- Closes a palm-sized quadcopter's body from above and holds the upper ends of four arm pivots; 200,000 a year, gloss black.
- Datum: body centre, nose +y, z from the ground.
- Lower shell: seam at z 16.8; deck 26 wide, top z 17.8. Its moulding gate, 2.6 wide and 0.7 high from the seam up, leaves a vestige on the deck's tail edge, y -35.6. Overhanging side lips at y 0.1, 4 wide, edge x ±12.7, underside z 18.4.
- Pivots (±19.8, ±24.2): lower post 3.6 diameter, ending at z 16.8 in a 2.5 socket, 0.74 deep, tapered 12°. Arm bore 3.72, top z 19.6, where a 45° cone opens it to 4.4; folded arms reach z 20. Clevis walls to z 19.6, and to z 20.15 where the arms fold in; radius 4.9.
- 1.4 mm screws from below: tips z 19.7 at pivots, z 21.8 at (±6, -34).
- Circuit board, top z 21.8, needs backing at (0, -27) and (-3, -22.2).
- Contents reach z 24.8; warm air must escape.
- Folded propellers' low edges: z 27.4 at (±7.4, 15.6).
- Hard landing: 92 N upward, 2.2 mm outboard of a pivot.

The landing load decides the four cheeks: they are 1.6 mm thick over the arm's eye, while the rest of the shell is 1 mm. Each cheek carries a 3.6 mm half post with a coned root. Its tapered spigot, 0.7 mm long, finds the socket below, and the screw gets about 3 mm of thread past its lead-in.

ABS, injection moulded, gives the gloss from a polished cavity. The sides lean 2.5 degrees so that they release. The roof is arched, and falls toward the nose to stay below the folded blades.

Two barbs inside the side walls catch 0.4 mm under the lower shell's lips and hold the body shut until the screws are in. Each barb lies under a vent slit. Mould steel comes down through the slit to form the barb's top, so no slide is needed, and the vents let out the warm air.

Two pins from the roof back the board, and two bosses take the tail screws.

CAD program (build123d, mm):

```python
"""Top shell."""

import functools
import math
from build123d import *

ROTOR = 34.5  # the rotors stand on a square
ARM_ANGLE = 35  # an open arm, from the cross axis
ARM_LENGTH = 18  # hinge to rotor
HINGE_X = ROTOR - ARM_LENGTH * math.cos(math.radians(ARM_ANGLE))
HINGE_Y = ROTOR - ARM_LENGTH * math.sin(math.radians(ARM_ANGLE))
WALL = 1
DRAFT, SHUT_OFF = 1, 3  # the second where steel shuts on steel
FILLET, ROOT_FILLET = 0.5, 0.25  # inside corners between walls, and at the roots of ribs and bosses
DECK_GATE, GATE_ROOM = (2.6, 0.7), 0.55  # the top shell's tail wall is relieved for the vestige of the lower shell's gate
PLAY = 0.1  # a side, between mouldings
SEAM_Z = 16.8
DECK_Z = SEAM_Z + WALL
BELLY_Z = 8
SIDE_DRAFT = 2.5
BODY_PLAN = [(10.8, -36.7, 0), (14.1, -23, 50), (14.1, 22, 45), (11.8, 34.4, 4), (0, 38.2, 30)]  # x, y, corner radius
DECK_TAIL_Y = BODY_PLAN[0][1] + WALL + PLAY
ROOF = [  # y, x and z of the crease, z of the crown, fall of the shoulder
    (-37.5, 9.5, 23.6, 23.7, 0.7),
    (-30, 9.5, 25.6, 26.1, 0.95),
    (-22.5, 9.6, 26.8, 27.7, 0.95),
    (-15, 9.6, 27.1, 28.2, 0.92),
    (-7.5, 9.6, 27, 28.2, 0.9),
    (0, 9.6, 26.9, 28.1, 0.88),
    (7.5, 9.6, 26.8, 28, 0.85),
    (15, 9.4, 26.6, 27.8, 0.76),
    (22.5, 9, 26.1, 27.4, 0.61),
    (30, 7.8, 25.3, 26.5, 0.44),
    (37.5, 6, 24, 24.8, 0.33),
]
VENT_Y = (0.1, 6.3)
VENT_LENGTH, VENT_X, VENT_Z, VENT_SLIT = 5, 11.8, 23.3, 1
SNAP_Y = VENT_Y[0]
SNAP_W = 4
SNAP_X = 12.3
SNAP_Z = 18.3
CHEEK_R = 4.9
CHEEK_FLARE = 5
CHEEK_Z, CHEEK_LAND, CHEEK_TOP, CHEEK_BEVEL = 19.6, 0.6, 21.2, 40
FOLD_ROOM_Z = 20.15  # the cheek's underside where the folded arm lies
FRAME_W, FRAME_PROUD = 0.6, 0.4  # raised edge round each clevis
CHEEK_BLEND = 1.2  # chamfer between cheek and body
CLEVIS_DRAFT = 2
POST_D = 3.6
POST_JOINT_Z = SEAM_Z
SPIGOT_D, SPIGOT_H, SPIGOT_TAPER = 2.5, 0.7, 12  # centres the upper half in the lower
HUB_TOP = 31.5
BOARD_Z, BOARD_T = 21, 0.8
BOARD_TOP = BOARD_Z + BOARD_T
BOSS_D = 3
TAIL_SCREWS = [(6, -34), (-6, -34)]
PILOT = {1.2: 0.95, 1.4: 1.1}  # for thread-forming screws, which grip 2 d or more and stop 0.5 or more short of the floor
BUTTON_Y = -27
BOARD_PINS, BOARD_PIN_D = [(0, BUTTON_Y), (-3, -22.2)], 1.2  # from the roof, they back the board behind the switch and the cell's socket


def both_sides(half):
    """Corners on the right, and their mirror images on the left."""
    return [*half, *((-x, *rest) for x, *rest in reversed(half) if x)]


def outline(corners, inset=0):
    """A sketch through (x, y) or (x, y, radius) corners, moved in by inset."""
    with BuildSketch() as sketch:
        Polygon(*(corner[:2] for corner in corners), align=None)
        for x, y, *radius in corners:
            if radius and radius[0] > max(inset, 0):
                fillet(sketch.vertices().sort_by_distance((x, y, 0))[0], radius[0])
        if inset:
            offset(amount=-inset, kind=Kind.INTERSECTION)
    return sketch.sketch


def oblong(x0, x1, y0, y1):
    return outline([(x0, y0), (x1, y0), (x1, y1), (x0, y1)])


def disc(d, x=0, y=0):
    with BuildSketch() as sketch:
        with Locations((x, y)):
            Circle(d / 2)
    return sketch.sketch


def drafted(sketch, z0, z1, angle=DRAFT):
    """The sketch, true to size at z0, run to z1 with sides that lean in by angle (out, if it is negative)."""
    way = (0, 0, 1 if z1 > z0 else -1)
    with BuildPart() as solid:
        extrude(sketch.moved(Pos(0, 0, z0)), abs(z1 - z0), dir=way)
        if angle:
            sides = [face for face in solid.faces() if abs(face.normal_at().Z) < 0.1]
            draft(sides, Plane((0, 0, z0), z_dir=way), angle)
    return solid.part


def lean(height, angle=DRAFT):
    return height * math.tan(math.radians(angle))


def on_level(edges, z):
    return edges.filter_by(lambda edge: all(abs((edge @ k).Z - z) < 0.001 for k in (0, 0.5, 1)))


def rounded(room, open_z, radius=FILLET):
    """A room that is open on the level open_z, with all its other edges rounded."""
    with BuildPart() as shape:
        add(room)
        fillet(shape.edges() - on_level(shape.edges(), open_z), radius)
    return shape.part


def rooted(feature, z, radius=ROOT_FILLET):
    """A rib, boss or wall that stands on the level z or hangs from it, with a fillet round its root."""
    way, half = 1 if feature.center().Z > z else -1, 50
    ground = drafted(oblong(-half, half, -half, half), z, z - way, 0)
    with BuildPart() as shape:
        add([feature, ground])
        fillet([edge for edge in on_level(shape.edges(), z) if edge.center().length < half], radius)
        add(ground, mode=Mode.SUBTRACT)
    return shape.part


def pilot(d, mouth_z, floor_z, angle=0):
    """Blind hole for a thread-forming screw, with a lead-in."""
    with BuildPart() as hole:
        add(drafted(disc(PILOT[d] + lean(abs(floor_z - mouth_z), angle)), mouth_z, floor_z, angle))
        add(drafted(disc(d + 0.1), mouth_z, mouth_z + math.copysign(0.5, floor_z - mouth_z), 30))
    return hole.part


def at_corners(shape):
    """A feature at the front right, at all four corners."""
    right = [shape, shape.mirror(Plane.XZ)]
    return [*right, *(one.mirror(Plane.YZ) for one in right)]


def at_hinges(shape):
    """A feature of the front right clevis, at all four."""
    return at_corners(shape.moved(Location((HINGE_X, HINGE_Y, 0), ARM_ANGLE)))


def at_sides(shape):
    return [shape, shape.mirror(Plane.YZ)]


def roof_section(y, x, z, crown, fall, inset):
    """Crown and shoulders across the body; the shoulders run on past the sides."""
    x, z, crown, run = x - 0.4 * inset, z - inset, crown - inset, 7
    with BuildSketch(Plane.XZ.offset(-y)) as section:
        with BuildLine():
            ThreePointArc((-x, z), (0, crown), (x, z))
            Polyline(both_sides([(x, z), (x + run, z - fall * run), (x + run, BELLY_Z)]))
        make_face()
    return section.sketch


@functools.cache
def hull(inset):
    """The body above the seam: its skin, or with an inset the room in it."""
    with BuildPart() as solid:
        loft([roof_section(*row, inset) for row in ROOF])
        add(drafted(outline(both_sides(BODY_PLAN), inset), SEAM_Z, HUB_TOP, SIDE_DRAFT), mode=Mode.INTERSECT)
    return solid.part


def clevis_plan(radius):
    """A round end about the hinge, and flanks that widen into the body."""
    end = Vector(0, radius).rotate(Axis.Z, -CHEEK_FLARE)
    with BuildSketch() as plan:
        with BuildLine():
            nose = ThreePointArc((end.X, -end.Y), (radius, 0), end)
            Polyline(nose @ 1, nose @ 1 + (nose % 1) * 8.5, nose @ 0 - (nose % 0) * 16, nose @ 0)
        make_face()
    return plan.sketch


def clevis_wall(more=0, angle=CLEVIS_DRAFT):
    """The clevis between the seam and the upper cheek. It is higher where the arm folds in."""
    with BuildSketch() as fold_room:
        add(oblong(-20, -0.8, -10, 0.5))
        Circle(CHEEK_R, mode=Mode.SUBTRACT)
    with BuildPart() as wall:
        add(drafted(oblong(-20, 10, -10, 10), SEAM_Z, CHEEK_Z, 0))
        add(drafted(fold_room.sketch, CHEEK_Z, FOLD_ROOM_Z, 3))
        add(drafted(clevis_plan(CHEEK_R + lean(CHEEK_Z - SEAM_Z, angle) + more), SEAM_Z, CHEEK_TOP, angle), mode=Mode.INTERSECT)
    return wall.part


def clevis_notch():
    """The top shell's room for it."""
    return clevis_wall(PLAY / 2, SHUT_OFF)


def bevelled_clevis(more, z0):
    """The cheek's outline from z0 up, and its bevel."""
    bevel_z = CHEEK_Z + CHEEK_LAND
    with BuildPart() as solid:
        add(drafted(clevis_plan(CHEEK_R + more + lean(CHEEK_Z - z0, CLEVIS_DRAFT)), z0, bevel_z, CLEVIS_DRAFT))
        add(drafted(clevis_plan(CHEEK_R + more - lean(CHEEK_LAND, CLEVIS_DRAFT)), bevel_z, CHEEK_TOP + CHEEK_BLEND + 0.3, CHEEK_BEVEL))
    return solid.part


def upper_cheek():
    """With its blend into the body, and the raised edge that runs down to the seam on both sides."""
    from_hinge = Location((HINGE_X, HINGE_Y, 0), ARM_ANGLE).inverse()
    blend_out = CHEEK_BLEND - lean(CHEEK_TOP - SEAM_Z, SIDE_DRAFT)
    blend = drafted(outline(both_sides(BODY_PLAN), -blend_out), CHEEK_TOP, CHEEK_TOP + CHEEK_BLEND + 0.3, 45)
    with BuildPart() as above:  # what is taken off, down to the cheek's top and its blend into the body
        add(drafted(oblong(-20, 10, -10, 10), CHEEK_TOP, HUB_TOP, 0))
        add(rooted(blend, CHEEK_TOP, FILLET).moved(from_hinge), mode=Mode.SUBTRACT)
    with BuildPart() as cheek:
        add(bevelled_clevis(FRAME_W, SEAM_Z))
        add(drafted(outline(both_sides(BODY_PLAN), -FRAME_PROUD), SEAM_Z, HUB_TOP, SIDE_DRAFT).moved(from_hinge), mode=Mode.INTERSECT)
        add(bevelled_clevis(0, CHEEK_Z))
        add(above.part, mode=Mode.SUBTRACT)
    return cheek.part


def spigot(more=0):
    return drafted(disc(SPIGOT_D + more), POST_JOINT_Z, POST_JOINT_Z - SPIGOT_H - more, SPIGOT_TAPER)


def pivot_post():
    """The pivot's upper half hangs from the cheek into the arm's eye."""
    with BuildPart() as post:
        add(drafted(disc(POST_D), CHEEK_Z, POST_JOINT_Z, 0))
        chamfer(post.edges().sort_by(Axis.Z)[0], 0.2)
        add(drafted(disc(POST_D + 0.5), CHEEK_Z, CHEEK_Z - 0.3, 45))  # stout root
        add(spigot())
    return post.part


def pivot_pilot():
    return pilot(1.4, POST_JOINT_Z - SPIGOT_H, CHEEK_TOP - WALL, 0.6)


def snap_barb():
    """On the side wall, which gives way outward; a pad above it follows the steel that comes down through the vent."""
    wall_x = BODY_PLAN[1][0] - WALL
    with BuildPart() as barb:
        with BuildSketch(Plane.XZ.offset(-SNAP_Y)):
            Polygon((wall_x + 0.3, SEAM_Z), (wall_x, SEAM_Z), (SNAP_X, SNAP_Z - 0.3), (SNAP_X, SNAP_Z), (wall_x + 0.3, SNAP_Z), align=None)
        extrude(amount=SNAP_W / 2, both=True)
        add(drafted(oblong(SNAP_X, wall_x + 0.3, SNAP_Y - VENT_LENGTH / 2, SNAP_Y + VENT_LENGTH / 2), VENT_Z, SNAP_Z, SHUT_OFF))
    return barb.part


def vent_slit(y, z):
    """Down to z. Its steel shuts on the core at the back and the ends; in front lies the wall."""
    with BuildPart() as slit:
        add(drafted(oblong(VENT_X, VENT_X + 4, y - VENT_LENGTH / 2, y + VENT_LENGTH / 2), VENT_Z, z, SHUT_OFF))
        add(drafted(oblong(0, VENT_X + VENT_SLIT, y - VENT_LENGTH, y + VENT_LENGTH), VENT_Z, z, 0.6), mode=Mode.INTERSECT)
    return slit.part


@functools.cache
def vents():
    """Notches in the shoulders, each with a slit at the back of its floor. The left pair is mirrored."""
    with BuildPart() as cut:
        for y in VENT_Y:
            ends = (y - VENT_LENGTH / 2, y + VENT_LENGTH / 2)
            add(drafted(oblong(VENT_X, VENT_X + 4, *ends), VENT_Z, HUB_TOP, -SHUT_OFF))
            add(vent_slit(y, SNAP_Z if y == SNAP_Y else VENT_Z - WALL))
        mirror(about=Plane.YZ)
    return cut.part


def gate_relief():
    half, top = DECK_GATE[0] / 2 + 0.3, SEAM_Z + DECK_GATE[1] + 0.3
    return rounded(drafted(oblong(-half, half, DECK_TAIL_Y - GATE_ROOM, DECK_TAIL_Y + WALL), SEAM_Z, top), SEAM_Z, ROOT_FILLET)


with BuildPart() as room:
    add(rounded(hull(WALL), SEAM_Z))
    with Locations(*TAIL_SCREWS):
        add(drafted(disc(BOSS_D + 0.4), DECK_Z, HUB_TOP, -DRAFT), mode=Mode.SUBTRACT)
    with Locations(*BOARD_PINS):
        add(drafted(disc(BOARD_PIN_D), BOARD_TOP, HUB_TOP, -DRAFT), mode=Mode.SUBTRACT)
with BuildPart() as shell:
    add(hull(0))
    add(at_hinges(upper_cheek()))
    add(room.part, mode=Mode.SUBTRACT)
    add(gate_relief(), mode=Mode.SUBTRACT)
    add(at_hinges(clevis_notch()), mode=Mode.SUBTRACT)
    add(at_hinges(pivot_post()))
    add(at_sides(snap_barb()))
    add(vents(), mode=Mode.SUBTRACT)
    add(at_hinges(pivot_pilot()), mode=Mode.SUBTRACT)
    with Locations(*TAIL_SCREWS):
        add(pilot(1.4, DECK_Z, DECK_Z + 5.4, 0.6), mode=Mode.SUBTRACT)

result = shell.part
```
